The forearm roll axis of a robot is driven through a hollow reducer. We need the gear that turns the reducer's input shaft.

Datum is the end face of that input shaft, measuring away from the reducer. The face has six M6 threads on a 66 mm circle and a 50 mm register, 4 deep. The motor's pinion has 44 teeth, module 2, 20°, on a centre distance of 132 mm, with teeth from 47 to 65 mm. A 40 mm shaft runs through the middle at its own speed. Its ball bearing, 47 outside and 7 wide, sits from 57 to 64 mm, is carried by your gear, and must be free to slide half a millimetre as the arm warms. Another gear's 52 mm hub comes as near as 66 mm, and its teeth begin at 82 mm.

The ratio is 2:1. Peak torque is 27 N m at up to 1,840 rpm, in grease. 300 a year.

Centre distance and ratio give 88 teeth of module 2, 180 mm over the tips. The teeth run from 48 to 64 mm, inside the pinion's width, so the mesh is full even if either gear sits a little off.

The gear is one piece of 16MnCr5, turned, hobbed, case-hardened and ground in the bearing seat. An 80 mm hub bridges the 48 mm to the input shaft, centred by a 49.92 spigot. Six long screws pass right through it, their heads sunk 7 mm into the toothed end, where a key can reach them. At 27 N m the tooth force is only 27 / 0.088 = 307 N, so friction under the screws carries the torque easily.

The through bore is 44, which leaves 2 mm round the shaft. The bearing seat is 47.02, a sliding fit, and 8 deep for a 7 mm ring, so the bearing has 1 mm to move before it touches the floor.

CAD program (FreeCAD, mm):

```python
"""J4 wheel. The end face of the input shaft is at z = 300, and +z points to the reducer, so a place d mm from that face is at z = 300 - d."""

import math
import FreeCAD as App
import Part
from FreeCAD import Vector

LEAD_IN = 0.5


def polar(radius, degrees):
    return radius * math.cos(math.radians(degrees)), radius * math.sin(math.radians(degrees))


def circle(diameter, count, start=0):
    return [polar(diameter / 2, start + 360 * k / count) for k in range(count)]


BEARING = {6807: (35, 47, 7)}
SLIDING = 0.02  # play of a floating outer ring in its H7 bore

NOSE_X = 335
SPUR_MODULE, WHEEL_TEETH = 2, 88
BACKLASH = 0.04
WHEEL_FACE = {4: (236, 252)}


def tip(teeth, module=SPUR_MODULE):
    return module * (teeth + 2)


def half_gap(module, pitch_r, radius, backlash):
    """Half the angle between two 20 degree involute teeth, at that radius."""
    base = pitch_r * math.cos(math.radians(20))
    roll = lambda q: math.sqrt(max(q / base, 1) ** 2 - 1) - math.acos(min(base / q, 1))
    return math.degrees((math.pi * module / 2 + backlash) / (2 * pitch_r) + roll(radius) - roll(pitch_r))


J4_HUB_END, J4_WHEEL_SCREWS, J4_WHEEL_SEAT = NOSE_X - 35, circle(66, 6), BEARING[6807][1] + SLIDING


def turned(section):
    """Revolves a section of (radius, z) about z."""
    points = [Vector(r, 0, z) for r, z in section]
    return Part.Face(Part.makePolygon(points + points[:1])).revolve(Vector(0, 0, 0), Vector(0, 0, 1), 360)


def involute(module, teeth, z, past=0):
    """The outline of a 20 degree spur gear, with a gap at +x; its flanks may run past the tips."""
    r, step = module * teeth / 2, 360 / teeth
    root = r - 1.25 * module
    gap = lambda q: half_gap(module, r, q, BACKLASH)
    foot = root + 0.4 * module
    flank = [(root, gap(foot) - math.degrees(0.35 * module / root)), (root + 0.12 * module, gap(foot) - math.degrees(0.11 * module / root)),
             *((q, gap(q)) for q in (foot, r, r + module + past))]
    edges = []
    for k in range(teeth):
        rising = [Vector(*polar(q, k * step + a), z) for q, a in flank]
        falling = [Vector(*polar(q, (k + 1) * step - a), z) for q, a in reversed(flank)]
        following = Vector(*polar(root, (k + 1) * step + flank[0][1]), z)
        edges += [Part.Arc(*rising[:3]).toShape(),
                  Part.Arc(*rising[2:]).toShape(),
                  Part.LineSegment(rising[-1], falling[0]).toShape(),
                  Part.Arc(*falling[:3]).toShape(),
                  Part.Arc(*falling[2:]).toShape(),
                  Part.LineSegment(falling[-1], following).toShape()]
    return Part.Wire(edges)


z0, z1 = WHEEL_FACE[4]
tip_r, seat_r, end = tip(WHEEL_TEETH) / 2, J4_WHEEL_SEAT / 2, J4_HUB_END + 3

wheel = turned([(22, 244), (seat_r, 244), (seat_r, 236.5), (24, 236),
                (tip_r - LEAD_IN, z0), (tip_r, z0 + LEAD_IN), (tip_r, z1),
                (40, z1), (40, J4_HUB_END),
                (24.96, J4_HUB_END), (24.96, end - LEAD_IN), (24.96 - LEAD_IN, end),
                (22 + LEAD_IN, end), (22, end - LEAD_IN)])

# counterbored screw holes
tools = []
for x, y in J4_WHEEL_SCREWS:
    tools.append(Part.makeCylinder(6.6 / 2, J4_HUB_END - z0 + 2, Vector(x, y, z0 - 1)))
    tools.append(Part.makeCylinder(11 / 2, 7 + 1, Vector(x, y, z0 - 1)))
wheel = wheel.cut(tools)

teeth = Part.Face(involute(SPUR_MODULE, WHEEL_TEETH, z0, 0.2)).extrude(Vector(0, 0, z1 - z0))
gaps = Part.makeCylinder(tip_r + 1, z1 - z0, Vector(0, 0, z0)).cut(teeth)
wheel = wheel.cut(gaps)

result = wheel
Part.show(result)
```
